The lid of a benchtop centrifuge is a steel plate under a shell. In mm: x rearward, y left of the rotor axis, z above the bench.

- The plate spans x -287 to 247.5, y ±262, z 281 to 283. M4 screws come up through it at x -250 and 222, y ±238, and at radius 125 ahead, behind and to both sides.
- Hinge beams and nuts stand on the plate, up to z 306.
- Two fixed hinge forks, 50 wide at y ±180, reach z 293 at the rear edge.
- The deck lies at z 273.
- A window with a 31.8 spigot and a 40 flange sits level on the axis.
- Cooling air flows between plate and shell.
- Someone may pull up a front corner with 500 N while the plate is locked.
- It must resist fire and ethanol wiping, from 1,000 a year.

Eight screw points, a hollow for air and a rim round the plate come out of one mould, so the shell is injection-moulded in flame-retardant ABS with a 3.5 mm wall.

The corner pull goes through the bosses. With the levers to the other screws, the nearest boss takes about 500 x 514/472 x 504/476 = 577 N. Above its threaded insert it has 63 mm² of plastic, so it sees about 9 MPa. The insert's hold and the roof's bending round the boss must still be tested. All bosses are cored up to the roof to limit sink marks.

A lip reaches 2 mm below the plate and hides its edge. It stands 1.3 mm clear at the sides, because ABS shrinks more than steel: over 20 K that is 68e-6 x 262 x 20 = 0.4 mm.

The roof rises to the rear by 2.4 degrees. A round crown on it is cut level, so the window does not tilt. Notches 56 mm wide in the rear wall leave 3 mm on each side of the hinge forks.

The model, in build123d:

```python
"""Lid shell."""

from functools import cache
from math import cos, radians, sin
from build123d import *

HALF = 267.5
SHEET = 2
SLOPE = 27
BROW = -298
SIN, COS = sin(radians(SLOPE)), cos(radians(SLOPE))
LID_RIM, LID_UNDER, LID_REAR, LID_HALF, LID_WALL = 279, 281, 252, 266.5, 3.5
LID_SEAM = LID_UNDER + SHEET
LID_FRONT, LID_MID, LID_RAKE, CROWN, CROWN_R, COVE = -292, 326, 2.4, 339, 238, 60
GLASS_D = 32
CORNER_SCREWS = [(x, y) for x in (-250, 222) for y in (-238, 238)]
GUIDE_SCREWS = [(125, 0), (0, 125), (-125, 0), (0, -125)]
HINGE_Z = 288
HINGES = (-180, 180)
FORK_W = 50


def outline(*corners):
    """A face through corners (x, y) or (x, y, radius)."""
    with BuildSketch() as face:
        Polygon(*[c[:2] for c in corners], align=None)
        for x, y, radius in (c for c in corners if len(c) == 3):
            fillet(face.vertices().sort_by_distance((x, y, 0))[0], radius)
    return face.sketch


def turned(*corners):
    """A body of revolution through corners (r, z) or (r, z, radius)."""
    with BuildPart() as body:
        with BuildSketch(Plane.XZ):
            add(outline(*corners))
        revolve(axis=Axis.Z)
    return body.part


def holes(points, d, depth=None, plane=Plane.XY):
    """Holes square to a plane: depth to each side of it, or right through."""
    with Locations(plane), Locations(*[tuple(p)[:2] for p in points]):
        Hole(d / 2, depth)


DOWN = (Align.CENTER, Align.CENTER, Align.MAX)


@cache
def lid_body(wall=0):
    """A wedge that rises to the rear, with a round crown blended into it; with wall, the room inside."""
    top = Plane((-11, 0, LID_MID), x_dir=(cos(radians(LID_RAKE)), 0, sin(radians(LID_RAKE))), z_dir=(-sin(radians(LID_RAKE)), 0, cos(radians(LID_RAKE))))
    front, rear, half, high, lean = LID_FRONT + wall / COS, LID_REAR - wall, LID_HALF - wall, 70, 1.5
    with BuildPart() as crown:
        with BuildSketch(top.location * Plane.XZ.location):
            Rectangle(CROWN_R, 45, align=(Align.MIN, Align.CENTER))
            with Locations((CROWN_R, COVE - 0.1)):
                Circle(COVE + wall, mode=Mode.SUBTRACT)
        revolve(axis=Axis(top.origin, top.z_dir))
        split(bisect_by=Plane.XY.offset(CROWN - wall), keep=Keep.BOTTOM)
        fillet(crown.faces().filter_by(GeomType.PLANE).sort_by(Axis.Z)[-1].edges(), 7 - wall)
    with BuildPart() as body:
        with BuildSketch(Plane.XZ):
            add(outline((front, LID_SEAM), (rear, LID_SEAM), (rear - lean, LID_SEAM + high), (front + high * SIN / COS, LID_SEAM + high)))
        extrude(amount=HALF, both=True)
        with BuildSketch(Plane.YZ):
            add(outline((-half, LID_SEAM), (half, LID_SEAM), (half - lean, LID_SEAM + high), (lean - half, LID_SEAM + high)))
        extrude(amount=-BROW, both=True, mode=Mode.INTERSECT)
        split(bisect_by=top.offset(-wall), keep=Keep.BOTTOM)
        fillet([e for e in body.edges() if e.center().Z > LID_SEAM + 1], 5 - wall)
        add(crown.part)
    return body.part


with BuildPart() as shell:
    add(lid_body())
    add(lid_body(LID_WALL), mode=Mode.SUBTRACT)
    for inset, taper, mode in ((0.1, 25, Mode.ADD), (3.2, -1, Mode.SUBTRACT)):  # bevelled lip round the lid plate
        with BuildSketch(Plane(((LID_FRONT + LID_REAR) / 2, 0, LID_SEAM))):
            RectangleRounded(LID_REAR - LID_FRONT - 2 * inset, 2 * (LID_HALF - inset), 6 - inset)
        extrude(amount=LID_RIM - LID_SEAM, taper=taper, mode=mode)
    for x, y in CORNER_SCREWS + GUIDE_SCREWS:  # cored bosses for brass inserts
        roof = max(p.Z for p, _ in lid_body(LID_WALL).find_intersection_points(Axis((x, y, 0), (0, 0, 1))))
        with Locations((x, y)):
            add(turned((2.5, LID_SEAM), (5, LID_SEAM), (5.5, roof + 1), (0, roof + 1), (0, roof - 0.5), (2.05, roof - 0.5), (2.5, LID_SEAM + 9)))
    holes([(0, 0)], GLASS_D)
    with Locations(*[(LID_REAR, y, HINGE_Z + 6) for y in HINGES]):
        Box(12, FORK_W + 6, 20, align=DOWN, mode=Mode.SUBTRACT)

result = shell.part
```
